- The insulating body of a two-pole contactor that switches a 22 A, 125 V DC coil.
- Datum: the cover screw's axis on the front face; u up, w across.
- Through the face: M4 cover post at the datum; M4 terminals at u 3, w ±13.5, and at u 32, w ±6.5 and ±20.5; magnet screws M5 at u -20 and M3 at u -33.
- Terminals and wires need 13.5 behind the wall that they pass through. Wires leave at both sides, between u 20 and 60.
- It mounts on an earthed steel plate by two M5 screws at u -18, w ±52.5.
- The cover has 3 mm walls, u -44 to 68, w ±40.5, with one upper corner stepped in by 9, and is 58 deep inside, 55 of it ahead of the front face.
- The moving plate ends at u 19.5; contacts beyond it come within 3 of the middle.
- The poles' arcs must not join.
- 600 a year.

Arcs and hot terminals call for an insulator that doesn't melt, so the base is moulded in bakelite.

It is a box open to the rear. The deck is 4 thick, with its front face 25 off the steel plate. That leaves 21 behind it; with 13.5 taken by terminals, 7.5 of air remains to earth. Skirts about 5.5 thick surround the wiring, with a gap on each side from u 20 to 60 for the wires.

A barrier rises between the poles, 3.2 thick at its root and 52 high, which nearly fills the cover's depth. It starts at u 22, so the moving plate passes 2.5 away.

The front 3 mm is stepped in by 3.2, and the cover locates over it. Two ears, 5 thick, take the mounting screws outside the skirts, where a screwdriver reaches them from the front. Walls and barrier have 0.6° of draft.

CAD program (build123d, mm):

```python
"""Contactor base. Origin at the datum; x is u, y is w, and z points to the front."""

import math
from build123d import *

CUT = Mode.SUBTRACT
BOTH = (-1, 1)
ZERO = (0, 0)


def polar(centre, radius, angle):
    return centre[0] + radius * math.cos(math.radians(angle)), centre[1] + radius * math.sin(math.radians(angle))


def heading(a, b):
    return math.degrees(math.atan2(b[1] - a[1], b[0] - a[0]))


CLEAR = {3: 3.4, 4: 4.5, 5: 5.5, 6: 6.6, 8: 9, 10: 11}  # ISO 273 medium
END_PLAY = 0.2
CONTACTOR_U = (-44, 68)
CONTACTOR_W = 81
CONTACTOR_STEP = (14, 34, 9)
CONTACTOR_FOOT = 25
CONTACTOR_EAR = (-18, 52.5)
EAR_T = 5
CASE_WALL = 3
CASE_ROOM = 55
CASE_DRAFT = 0.6
DECK_T = 4
SKIRT_T = 5.5
WIRE_GAP = (20, 60)
ARC_BARRIER = (22, 50)
CORE_U = -20
POLE_FACE = 36
CLAPPER_T = 5
FOLLOW = 0.2
CLAPPER = (-35, POLE_FACE + FOLLOW + CLAPPER_T / 2)  # the moving plate's pivot: u, and height off the front face
LEAF_BUTTON = 7
COIL_U = 3
POLE_U = 32
CONTACTOR_POLE = 13.5


def outline(corners, mode=Mode.ADD):
    """A closed outline through corners (u, v) or (u, v, radius)."""
    turns = []
    for before, corner, after in zip([corners[-1], *corners], corners, [*corners[1:], corners[0]]):
        p, radius = Vector(corner[:2]), corner[2] if len(corner) > 2 else 0
        if radius:
            a, b = (Vector(before[:2]) - p).normalized(), (Vector(after[:2]) - p).normalized()
            half = math.acos(a.dot(b)) / 2
            turns.append((p + a * radius / math.tan(half), p + (a + b).normalized() * (radius / math.sin(half) - radius), p + b * radius / math.tan(half)))
        else:
            turns.append((p,))
    closed(turns, mode)


def closed(turns, mode):
    edges = []
    for turn, following in zip(turns, [*turns[1:], turns[0]]):
        if len(turn) == 3:
            edges.append(Edge.make_three_point_arc(*turn))
        if (turn[-1] - following[0]).length > 1e-6:
            edges.append(Edge.make_line(turn[-1], following[0]))
    face = Face(Wire(edges))
    add(face if face.normal_at().Z > 0 else -face, mode=mode)


def eyes(*circles, mode=Mode.ADD):
    """A lever or slot: the outline drawn tight round circles (centre, radius), listed anticlockwise."""
    normals = [heading(a, b) - math.degrees(math.acos((ra - rb) / math.dist(a, b))) for (a, ra), (b, rb) in zip(circles, [*circles[1:], circles[0]])]
    closed([tuple(Vector(polar(c, r, start + k * ((end - start) % 360) / 2)) for k in range(3)) for (c, r), start, end in zip(circles, [normals[-1], *normals], normals)], mode)


def patch(u0, u1, v0, v1, radius=0, mode=Mode.ADD):
    outline([(u0, v0, radius), (u1, v0, radius), (u1, v1, radius), (u0, v1, radius)], mode)


def boss(axis, places, d, start, end, mode=Mode.ADD):
    """Cylinders along axis, from start to end, at places in the other two coordinates."""
    mid = (start + end) / 2
    with Locations(*[{"x": (mid, u, v), "y": (u, mid, v), "z": (u, v, mid)}[axis] for u, v in places]):
        Cylinder(d / 2, abs(end - start), rotation={"x": (0, 90, 0), "y": (90, 0, 0), "z": (0, 0, 0)}[axis], mode=mode)


def drill(axis, places, d, start=-800, end=800):
    boss(axis, places, d, start, end, CUT)


def across(u, *ws):
    return [(u, s * w) for w in ws for s in BOTH]


DECK_SCREWS = {5: (CORE_U, 0), 3: (CLAPPER[0] + 2, 0)}  # into the core and the yoke
CONTACTOR_TERMINALS = across(COIL_U, CONTACTOR_POLE) + across(POLE_U, CONTACTOR_POLE - LEAF_BUTTON, CONTACTOR_POLE + LEAF_BUTTON)


def deck_holes(post, terminals):
    drill("z", [post, *terminals], CLEAR[4])
    for d, place in DECK_SCREWS.items():
        drill("z", [place], CLEAR[d])


def contactor_block(inset, start, end, edge=0):
    """The contactor's outline, drawn in by inset and drafted from start to end."""
    (low, top), (foot, head, step), half = CONTACTOR_U, CONTACTOR_STEP, CONTACTOR_W / 2 - inset
    corners = [(low + inset, -half), (top - inset, -half), (top - inset, half - step), (head, half - step), (foot, half), (low + inset, half)]
    with BuildPart() as body:
        with BuildSketch(Plane.XY.offset(start)):
            outline([(*corner, 3.5) for corner in corners])
        extrude(amount=end - start, taper=CASE_DRAFT)
        if edge:
            fillet(body.edges().group_by(Axis.Z)[-1], edge)
    return body.part


def contactor_back():
    """The room for the terminals, and the gap by which the wires leave on both sides."""
    with BuildPart() as room:
        add(contactor_block(SKIRT_T, -CONTACTOR_FOOT, -DECK_T, 0.8))
        with BuildSketch(Plane.XY.offset(-CONTACTOR_FOOT)):
            patch(*WIRE_GAP, -0.6 * CONTACTOR_W, 0.6 * CONTACTOR_W)
        extrude(amount=CONTACTOR_FOOT - CASE_WALL - DECK_T, taper=3)
    return room.part


ears = across(*CONTACTOR_EAR)
with BuildPart() as base:
    add([contactor_block(0, -CONTACTOR_FOOT, -CASE_WALL), contactor_block(CASE_WALL + END_PLAY, -CASE_WALL, 0)])
    with BuildSketch(Plane.XY.offset(-CONTACTOR_FOOT)):
        eyes(*((p, 8) for p in ears))
    extrude(amount=EAR_T, taper=2)
    with BuildSketch():  # keeps the two poles' arcs apart
        patch(*ARC_BARRIER, -1.6, 1.6, 1)
    extrude(amount=CASE_ROOM - 3, taper=CASE_DRAFT)
    add(contactor_back(), mode=CUT)
    drill("z", ears, CLEAR[5])
    deck_holes(ZERO, CONTACTOR_TERMINALS)

result = base.part
```
